Two electric actuators in a floor scrubber hang between pairs of lugs. Design the lug; six go in each machine, 1,200 a year. The actuator's eye is 20 mm wide with a 10 mm outside radius, and turns on a 6 mm steel pin. The two lugs of a pair stand 20.6 mm apart, and the pin's axis must lie 20 mm from the steel face that carries them. The actuator pushes or pulls with up to 1,500 N on the pair. In some places that acts straight away from the face, in others along it. The eye swings a few degrees as the mechanism moves. Splashes of water and detergent reach it.

With 1,200 a year and no bends, this is a piece to nest in the gaps of larger sheets: laser-cut from 4.76 mm S235, with the hole drilled so that the pin gets a clean bore.

I make it a plain strip 24 mm wide with a round end about the pin. The hole is 6.3 mm, 0.3 over the pin, because two separately welded lugs never line up perfectly.

Each lug takes half the force, 750 N. On the pin that is 750 / (6 × 4.76) = 26 MPa. The harder case is the force along the face, which bends the lug at its foot: 750 × 20 = 15 N m on a section 24 deep, 33 MPa. Both are far below 235, so the one shape serves all six places.

The part in OpenSCAD (millimetres):

```openscad
// Actuator lug.

$fn = 96;

MID = 4.76;
LUG_H = 20;
LUG_R = 12;
PIN_D = 6;

height = LUG_H;
radius = LUG_R;
hole = PIN_D + 0.3;
thickness = MID;

linear_extrude(thickness)
    difference() {
        union() {
            translate([-radius, -height])
                square([2 * radius, height]);
            circle(radius);
        }
        circle(d = hole);
    }
```
